Design the fixed foot of a welding robot. Datum: its vertical turning axis at floor level, x forward.

- Floor: M12 screws at (±73, ±96), 10 mm pins at (0, ±95).
- Reducer output, fixed to the foot: 124 mm face at z 84, 56 mm spigot 3 long. Fifteen M8 enter from below on a 100 mm circle, five per group, 17° apart, groups centred on 65°, 185°, 305°. An 8 mm dowel projects 10 mm on a 74 mm circle at 73.5°.
- Its 150 mm case turns above z 86; screw heads sweep 93 mm radius above z 100.
- Rear: connector plate 190 × 111 at x −178, M4 at y ±30, ±88, z 5.5 and 106.5.
- Cable gland: 42 mm hole at x −105.5, z 42, facing rearward; four M4 on 60 at 45°. Cables rise through the reducer's centre.
- Stop pin: 20 mm, at x −118, 10 kN at z 132.
- Reducer grease: leaves at the output face, inside a 23 mm O-ring at 5° on a 90 mm circle; M10 × 1 plug in front.
- Small threads: M6 for earth at (96, −77); two M5 for a cable guard on the −y side, x −158, z 52 and 94; two M2.5 for an index plate in front, y ±5.5, z 90.

Tilting load 1,500 N m, twist 1,225 N m. Spatter, IP54. 300 a year.

The foot needs stiffness, a closed cable box and many machined faces, and its weight does no harm. Grey iron, sand cast and milled, suits that at 300 a year.

The reducer sits on a 20 mm deck. Below it a 152 mm room opens downward, so the fifteen screws go in from beneath and the cables can turn upward. A 156 mm recess leaves 3 mm round the turning case. The spigot bore centres the joint; the dowel gets a radial slot, so it only clocks.

The anchor lands are 18 mm thick. Forward tilt puts about 1,500 / (2 × 0.146) = 5.1 kN on each rear screw. The rear box is about 70 mm deep inside, for connectors and spare cable, and its open end is milled flat for a gasket. Its top reaches z 112, but only behind the sweep of the screw heads. The stop pin is pressed 33 mm deep into a solid boss in the box roof.

The model, in CadQuery:

```python
"""Base."""

import math
import cadquery as cq

DRAFT = 0.027  # taper of cast walls, 1.5 degrees
STOCK = 3  # on cast faces that are machined
PLAY = 0.04  # of the dowel across its slot
TIGHT = 0.02  # in the seat of a pressed ring or pin
LEAD = 0.5  # lead-in chamfer
PITCH = {2.5: 0.45, 4: 0.7, 6: 1}
CLEARANCE = {8: 9, 12: 14}
POINT = math.tan(math.radians(20))  # of a 140 degree drill


def circle(pcd, angles):
    """Points on a bolt circle; angles is a list of degrees."""
    return [(pcd / 2 * math.cos(math.radians(a)), pcd / 2 * math.sin(math.radians(a))) for a in angles]


def rounded(corners):
    """The circles that round the corners (u, v, radius) of an anticlockwise outline; hollow corners get a negative radius."""
    circles = []
    for before, (u, v, r), after in zip(corners[-1:] + corners[:-1], corners, corners[1:] + corners[:1]):
        a, b = (cq.Vector(p[0] - u, p[1] - v).normalized() for p in (before, after))
        centre = cq.Vector(u, v) + (a + b) * (r / abs(a.cross(b).z))
        circles.append((centre.x, centre.y, math.copysign(r, b.cross(a).z)))
    return circles


def oblong(u0, u1, v0, v1, r):
    return rounded([(u0, v0, r), (u1, v0, r), (u1, v1, r), (u0, v1, r)])


def mirrored(half):
    """An outline from its lower half, which runs from left to right."""
    return half + [(u, -v, r) for u, v, r in half[::-1]]


def wrap(circles, z, inset=0):
    """The outline at height z that runs anticlockwise round the circles (u, v, radius) like a belt, drawn in by inset."""
    circles = [(cq.Vector(u, v, z), r - inset) for u, v, r in circles]
    normals = []
    for (a, ra), (b, rb) in zip(circles, circles[1:] + circles[:1]):
        normals.append(math.atan2((b - a).y, (b - a).x) - math.acos((ra - rb) / (b - a).Length))

    def on(k, angle):
        return circles[k][0] + cq.Vector(math.cos(angle), math.sin(angle)) * circles[k][1]

    edges = []
    for k, (_, r) in enumerate(circles):
        start, end = normals[k - 1], normals[k]
        sweep = (end - start) % math.tau if r > 0 else -((start - end) % math.tau)
        edges.append(cq.Edge.makeThreePointArc(on(k, start), on(k, start + sweep / 2), on(k, end)))
        edges.append(cq.Edge.makeLine(on(k, end), on((k + 1) % len(circles), normals[k])))
    return cq.Wire.assembleEdges(edges)


def blend(*levels):
    """A ruled loft through levels (height, outline, inset)."""
    return cq.Solid.makeLoft([wrap(circles, z, inset) for z, circles, inset in levels], True)


def drafted(circles, parting, end, edge):
    """The outline at the parting, tapering up to the end, where its edge is broken by edge."""
    taper = (end - edge - parting) * DRAFT
    return blend(
        (parting, circles, 0),
        (end - edge, circles, taper),
        (end - edge / 3, circles, taper + 0.35 * edge),
        (end, circles, taper + edge),
    )


def meeting(*bodies):
    """A filter for the edges along which joined bodies meet."""

    def on_all(edge):
        middle = cq.Vertex.makeVertex(*edge.positionAt(0.5).toTuple())
        return all(middle.distance(body) < 1e-3 for body in bodies)

    return on_all


def holes(plane, points, *steps, pointed=True):
    """Holes with steps (diameter, depth) from the plane inward; a third number is the lead-in of a step that fits."""
    profile, top = [(0, 0)], 0
    for d, depth, *lead in steps:
        profile += [(d / 2 + lead[0], -top), (d / 2, -top - lead[0])] if lead else [(d / 2, -top)]
        profile.append((d / 2, -depth))
        top = depth
    profile.append((0, -top - (steps[-1][0] / 2 * POINT if pointed else 0)))
    hole = cq.Workplane("XZ").polyline(profile).close().revolve(360, (0, 0, 0), (0, 1, 0)).val()
    return cq.Workplane(plane).pushPoints(points).eachpoint(lambda loc: hole.moved(loc), True)


def tapped(d, reach):
    """The steps of a blind thread for a screw that reaches so far into it."""
    depth = math.ceil(reach + 1.5 * PITCH[d])
    return (d, depth), (round(d - PITCH[d] + 0.01, 1), depth + 2.5 * PITCH[d])


def level(z):
    return cq.Plane((0, 0, z), (1, 0, 0), (0, 0, 1))


# the J1 reducer
RV_BODY, RV_PILOT = 150, 56
RV_CRANKS = 90
GROUPS = (65, 185, 305)  # three groups of screws between the cranks
DOWEL_PCD, DOWEL_ANGLE, DOWEL_D, DOWEL_LENGTH = 74, 8.5, 8, 20
SLOT_TRAVEL = 1  # of a reducer's dowel along its slot in the link

FOOT, DECK, SOLE_STOCK = 18, 96, 5  # heights of the sole and of the top
BASE_D, BASE_ROOM_D, BASE_ROOM = 197, 152, 64
ANCHOR_X, ANCHOR_Y = 73, 96
SOLE = rounded(mirrored([(-110, -88, 8), (-94, -112, 8), (-53, -112, 6), (-47, -107, 6), (47, -107, 6), (53, -112, 6), (84, -112, 10), (117, -66, 10)]))
SIDE_PADS = (oblong(-52, 52, -106, 106, 9), oblong(-39, 39, -97.5, 97.5, 8))  # at the sole and at the top
FRONT_PAD = (oblong(0, 114, -38, 38, 9), oblong(0, 99, -21, 21, 8))
BOX_BACK, BOX_FRONT, BOX_HALF, BOX_TOP, BOX_WALL = -178, -99, 96, 112, 10
J1_Z = 84  # output face of the reducer
OUTLET_X, OUTLET_Z = -105.5, 42
OUTLET_D = 42
STOPPER_X = -118
STOPPER_D = 20
STOPPER_SUNK = 33
PLATE_T = 4.76
GASKET_SQUEEZED = 1.25
PLATE_SPOTS = [(u, v) for u in (-88, -30, 30, 88) for v in (5.5, 106.5)]
GUARD_X = -168
GUARD_Z = 38
J1_DRAIN_AT, J1_DRAIN_X = (104.5, 0, 73), RV_CRANKS / 2  # grease outlet; its passage opens under one of the reducer's cranks
INDEX_T = 0.91

# cast skin
drum_r = BASE_D / 2 - 0.5
skin = (
    cq.Workplane("XY", origin=(0, 0, FOOT))
    .circle(drum_r)
    .workplane(offset=DECK - FOOT)
    .circle(drum_r - (DECK - FOOT) * DRAFT)
    .loft(ruled=True)
)
for foot, top in (SIDE_PADS, FRONT_PAD):
    skin = skin.union(blend((FOOT, foot, 0), (DECK, top, 0)))
# upright edges between the drum and its pads
skin = (
    skin.edges()
    .filter(lambda e: e.BoundingBox().zlen > 1 and all(math.hypot(p.x, p.y) < BASE_D / 2 for p in (e.startPoint(), e.endPoint())))
    .fillet(8)
)
sole = drafted(SOLE, -SOLE_STOCK, FOOT + 1.5, 2)
skin = skin.union(sole).edges().filter(meeting(skin.val(), sole)).fillet(3)
skin = skin.union(drafted(oblong(-120, -40, -62, 62, 8), 0, DECK - 6, 3))
skin = skin.union(drafted(oblong(BOX_BACK - 2 * STOCK, BOX_FRONT + 2, -BOX_HALF - 2, BOX_HALF + 2, 6), -SOLE_STOCK, BOX_TOP + 2, 1))

# in the connector box with its passage
boss = cq.Solid.extrudeLinear(
    wrap([(STOPPER_X, 0, 18), (BOX_FRONT, 0, 20)], BOX_TOP - STOPPER_SUNK - 6), [], cq.Vector(0, 0, STOPPER_SUNK + 6)
)
passage = cq.Workplane("YZ", origin=(OUTLET_X - 10, 0, OUTLET_Z)).circle(OUTLET_D / 2).extrude(52)
box_room = (
    cq.Workplane("YZ", origin=(BOX_BACK - 10, 0, BOX_TOP / 2))
    .rect(2 * (BOX_HALF - BOX_WALL - 3), BOX_TOP - 2 * (BOX_WALL + 1))
    .extrude(BOX_FRONT - BOX_WALL + 2 - (BOX_BACK - 10))
    .edges("|X")
    .fillet(6)
    .cut(boss)
    .union(passage)
)

# under the deck
room_r, room_top = BASE_ROOM_D / 2, BASE_ROOM - 2
lean = math.atan2(2.5, room_top + SOLE_STOCK)
under = (
    cq.Workplane("XZ")
    .polyline([
        (0, -25),
        (room_r - 1, -25),
        (room_r, -SOLE_STOCK),
        (room_r - 2.5 + 6 * math.sin(lean), room_top - 6 * math.cos(lean)),
        (room_r - 2.5 - 6, room_top),
        (0, room_top),
    ])
    .close()
    .revolve(360, (0, 0, 0), (0, 1, 0))
)

# sole, seat of the connector plate and top of the box are milled flat
envelope = cq.Workplane("XY", origin=(BOX_BACK, -130, 0)).box(130 - BOX_BACK, 260, BOX_TOP, centered=False)
outlet_seat = cq.Workplane("YZ", origin=(OUTLET_X - 5, 0, OUTLET_Z)).rect(58, 58).extrude(5).edges("|X").fillet(8.5)
base = skin.cut(box_room).cut(under).intersect(envelope).cut(outlet_seat)

# bores
base = base.cut(holes(level(DECK), [(0, 0)], (RV_BODY + 6, DECK - J1_Z), (RV_PILOT, DECK - BASE_ROOM + 1, LEAD), pointed=False))
base = base.cut(cq.Workplane("XY", origin=(0, 0, BASE_ROOM - 2)).circle(118 / 2).extrude(2))
base = base.cut(holes(level(BOX_TOP), [(STOPPER_X, 0)], (STOPPER_D - TIGHT, STOPPER_SUNK, LEAD), pointed=False))

# output screws of the reducer
deck_spots = circle(100, [g + a for g in GROUPS for a in (-34, -17, 0, 17, 34)])
base = base.cut(holes(level(J1_Z), deck_spots, (CLEARANCE[8], J1_Z - BASE_ROOM), pointed=False))

# the spigot alone centres the link, so the dowel lies in a slot along the radius
slot_width = DOWEL_D + PLAY
deck_slot = (
    cq.Workplane("XY", origin=(0, 0, J1_Z))
    .polarArray(DOWEL_PCD / 2, GROUPS[0] + DOWEL_ANGLE, 360, 1)
    .slot2D(SLOT_TRAVEL + slot_width, slot_width)
    .extrude(-(DOWEL_LENGTH / 2 + 0.5))
)
base = base.cut(deck_slot)

# anchor screws
anchor_spots = [(i * ANCHOR_X, j * ANCHOR_Y) for i in (-1, 1) for j in (-1, 1)]
base = base.cut(holes(level(FOOT + 2), anchor_spots, (24, 2), (CLEARANCE[12], FOOT + 2), pointed=False))

# for two pins in the floor plate
base = base.cut(holes(cq.Plane((0, 0, 0), (1, 0, 0), (0, 0, -1)), [(0, -95), (0, 95)], (10, 14), (9.8, 15)))

# connector plate
plate_at = cq.Plane((BOX_BACK, 0, 0), (0, -1, 0), (-1, 0, 0))
base = base.cut(holes(plate_at, PLATE_SPOTS, *tapped(4, 12 - PLATE_T - GASKET_SQUEEZED)))

# guard
guard_at = cq.Plane((GUARD_X, (GUARD_Z + SOLE_STOCK) * DRAFT - BOX_HALF - 2, GUARD_Z), (1, 0, 0), (0, -1, DRAFT))
base = base.cut(holes(guard_at, [(10, 14), (10, 56)], (5, BOX_WALL + 4), pointed=False))

# earth screw
base = base.cut(holes(level(FOOT + 1.5), [(96, -77)], *tapped(6, 12 - 1.6)))

# index plate, on the slope of the front pad
slope = math.atan2(15, DECK - FOOT)
index_at = cq.Plane(
    (114 - 73 * math.sin(slope), 0, FOOT + 73 * math.cos(slope)),
    (-math.sin(slope), 0, math.cos(slope)),
    (math.cos(slope), 0, math.sin(slope)),
)
base = base.cut(holes(index_at, [(0, -5.5), (0, 5.5)], *tapped(2.5, 6 - INDEX_T)))

# outlet
outlet_at = cq.Plane((OUTLET_X, 0, OUTLET_Z), (0, -1, 0), (-1, 0, 0))
base = base.cut(holes(outlet_at, circle(60, [45, 135, 225, 315]), *tapped(4, 10 - 5)))

# a passage behind a DIN 906 M10 x 1 plug, which is taken out while grease is pumped in
drain_at = cq.Plane(J1_DRAIN_AT, (0, 1, 0), (1, 0, 0))
base = base.cut(holes(drain_at, [(0, 0)], (10, 12), (9, J1_DRAIN_AT[0] - J1_DRAIN_X + 5)))
base = base.cut(holes(level(J1_Z), [(J1_DRAIN_X, 0)], (8, J1_Z - J1_DRAIN_AT[2])))

result = base
```
